Design the base of a small milling tailstock: it bolts to the table and carries a head that slides up and down 21 mm. Heights are from the table, lengths from mid-base.

- Table: one 10 mm T-slot, M8 cap screws, two 10 mm tenons on M4 x 10 screws. Foot up to 140 mm long.
- Head: its 86 mm wide plate bears on the far side of a vertical plane over the slot's centre and comes down to 14.5 mm. Its underside lands at 57 mm.
- Two 6.01 mm vertical pins, at ±37 mm and 13 mm to the near side, keep it level. They end at 27 mm (head up) or 6 mm (down).
- Two M10 studs at ±25.5 mm travel between 25 and 46 mm high, with 18 x 1.6 mm washers and nuts on the near side, 9 kN each.
- A central 36 x 10 mm wheel dips to 56 mm.

Loads, 95 mm up and 88 mm ahead: 500 N rearward, 300 N down or sideways. Coolant; 2,000 a year.

The base needs stiffness, a true sliding face and hard seats under two nuts. Grey iron, sand cast, gives these, and it avoids cutting two thirds of a block into chips.

The foot is 122 mm long and 11.5 mm thick. Its M8 holes sit just beyond the 84 mm upright, with 10 mm of solid iron under each screw head; the key groove stops short of them. The upright is 19.5 mm thick. Its near face is cast square, and the far side takes the draft, because milling removes it there. The clamp face is cut from the foot's far edge, which is milled together with the groove, so head and T-slot stay parallel.

The slots are 11 mm wide, with steps 1.5 mm deep as flat washer seats. The front pin hole is 6.03 mm to hold the head level, the rear 6.07 mm to absorb spacing error, and both open through the sole for cleaning. A scoop 8.5 mm deep leaves 7.5 mm under the wheel.

CAD program (build123d, mm):

```python
"""Base."""

from math import radians, tan
from build123d import *

CENTRE_HEIGHT = 95
DRAFT = 1
FOOT_L, FOOT_W, FOOT_H, FOOT_CORNER, FOOT_EDGE, FOOT_DRAFT = 122, 69, 11.5, 11, 1.5, 2.5
UPRIGHT_L, UPRIGHT_T, UPRIGHT_TOP, UPRIGHT_CORNER, UPRIGHT_EDGE, ROOT_R = 84, 19.5, 57, 4, 1, 4
LEDGE_W, LEDGE_Z = 2, 13  # cast metal left under the milled clamp face
DATUM_Y = 34  # far edge of the foot, milled with the key groove; the clamp face is cut from it
SCOOP_R, SCOOP_DEPTH, SCOOP_BLEND = 35, 8.5, 8
SLOT_W, STEP_W, STEP_DEPTH = 11, 18.5, 1.5
MOUNT_X, MOUNT_D, SPOT_D, SPOT_DEPTH = 50.5, 8.5, 14, 1.5  # for ISO 4762 M8 screws in a 10 mm T-slot
NOTCH_W, NOTCH_DEPTH = 14, 2  # for a lever that lifts the keys out of the table
NOTCH_L = 4  # it stops short of the screw, which clamps solid iron
GROOVE_W, GROOVE_L, GROOVE_DEPTH = 10, 87, 2.5
TENON_X = 28
TENON_THREAD = 4
TENON_THREAD_L = 7.2
HEAD_H = 34
PIN_X = 37
PIN_Y = -13
GUIDE_HOLES = 6.07, 6.03  # the rear hole takes up error in the spacing, the front one keeps the head level
DRAIN_D, DRAIN_TOP = 6.5, 17  # the guide holes open through the sole
STUD_D = 10
STUD_X = 25.5
STUD_DROP = 49
HEIGHT_TRAVEL = CENTRE_HEIGHT - HEAD_H / 2 - UPRIGHT_TOP
STUD_Z = CENTRE_HEIGHT - STUD_DROP
STEP_Z = STUD_Z - HEIGHT_TRAVEL / 2
SLOT_Z = STEP_Z - (SLOT_W - STUD_D) / 2
SIDES = (-1, 1)
ON_FACE = (Align.CENTER, Align.CENTER, Align.MIN)


def base_casting():
    """The cast outside of foot and upright. It leans in the mould by the draft, so that the nut face stands square."""
    spread = (UPRIGHT_TOP - FOOT_H) * tan(radians(DRAFT))
    with BuildPart() as casting:
        with BuildSketch():
            RectangleRounded(FOOT_L, FOOT_W, FOOT_CORNER)
        extrude(amount=FOOT_H, taper=FOOT_DRAFT)
        fillet(casting.edges().group_by(Axis.Z)[-1], FOOT_EDGE)
        for z, grow in ((FOOT_H, spread), (UPRIGHT_TOP, 0)):
            with BuildSketch(Plane.XY.offset(z)) as plan:
                with Locations((0, -UPRIGHT_T)):
                    Rectangle(UPRIGHT_L + 2 * grow, UPRIGHT_T + LEDGE_W + 2 * grow, align=(Align.CENTER, Align.MIN))
                fillet(plan.vertices().group_by(Axis.Y)[0], UPRIGHT_CORNER)
                fillet(plan.vertices().group_by(Axis.Y)[-1], LEDGE_W)
        loft(ruled=True)
        foot_top = casting.faces().filter_by(Plane.XY).sort_by(Axis.Z)[1]
        fillet(foot_top.inner_wires()[0].edges(), ROOT_R)
        with BuildSketch(Plane.XZ):
            with Locations((0, UPRIGHT_TOP - SCOOP_DEPTH + SCOOP_R)):
                Circle(SCOOP_R)
        extrude(amount=FOOT_W, both=True, mode=Mode.SUBTRACT)
        rim = casting.edges().filter_by(Axis.Y).group_by(Axis.Z)[-1]
        fillet(rim.sort_by(Axis.X)[1:3], SCOOP_BLEND)
        top = casting.faces().filter_by_position(Axis.Z, UPRIGHT_TOP - SCOOP_DEPTH - 1, UPRIGHT_TOP + 1)
        fillet(top.edges() & (casting.faces() - top).edges(), UPRIGHT_EDGE)
    return casting.part


with BuildPart() as base:
    add(base_casting())
    # Clamp face and datum edge
    with BuildSketch(Plane.YZ):
        with Locations((0, LEDGE_Z), (DATUM_Y, 0)):
            Rectangle(FOOT_W, UPRIGHT_TOP, align=Align.MIN)
    extrude(amount=FOOT_L, both=True, mode=Mode.SUBTRACT)
    # Key groove with its screw holes, and the notches
    with BuildSketch():
        SlotOverall(GROOVE_L, GROOVE_W)
    extrude(amount=GROOVE_DEPTH, mode=Mode.SUBTRACT)
    with Locations([(side * TENON_X, 0, GROOVE_DEPTH) for side in SIDES]):
        Cylinder(TENON_THREAD / 2, TENON_THREAD_L, align=ON_FACE, mode=Mode.SUBTRACT)
    with BuildSketch():
        with GridLocations(FOOT_L, 0, 2, 1):
            SlotOverall(NOTCH_W, 2 * NOTCH_L, rotation=90)
    extrude(amount=NOTCH_DEPTH, mode=Mode.SUBTRACT)
    # Stepped slots, whose upper ends stop the studs
    for width, depth, z in ((SLOT_W, UPRIGHT_T + LEDGE_W, SLOT_Z), (STEP_W, STEP_DEPTH, STEP_Z)):
        with BuildSketch(Plane.XZ.offset(UPRIGHT_T - depth)):
            with Locations([(side * STUD_X, z) for side in SIDES]):
                SlotCenterToCenter(HEIGHT_TRAVEL, width, rotation=90)
        extrude(amount=FOOT_W, mode=Mode.SUBTRACT)
    for side, d in zip(SIDES, GUIDE_HOLES):
        with Locations((side * PIN_X, PIN_Y)):
            Hole(d / 2)
            Cylinder(DRAIN_D / 2, DRAIN_TOP, align=ON_FACE, mode=Mode.SUBTRACT)
    with Locations([(side * MOUNT_X, 0, FOOT_H + ROOT_R) for side in SIDES]):
        CounterBoreHole(MOUNT_D / 2, SPOT_D / 2, ROOT_R + SPOT_DEPTH)

result = base.part
```
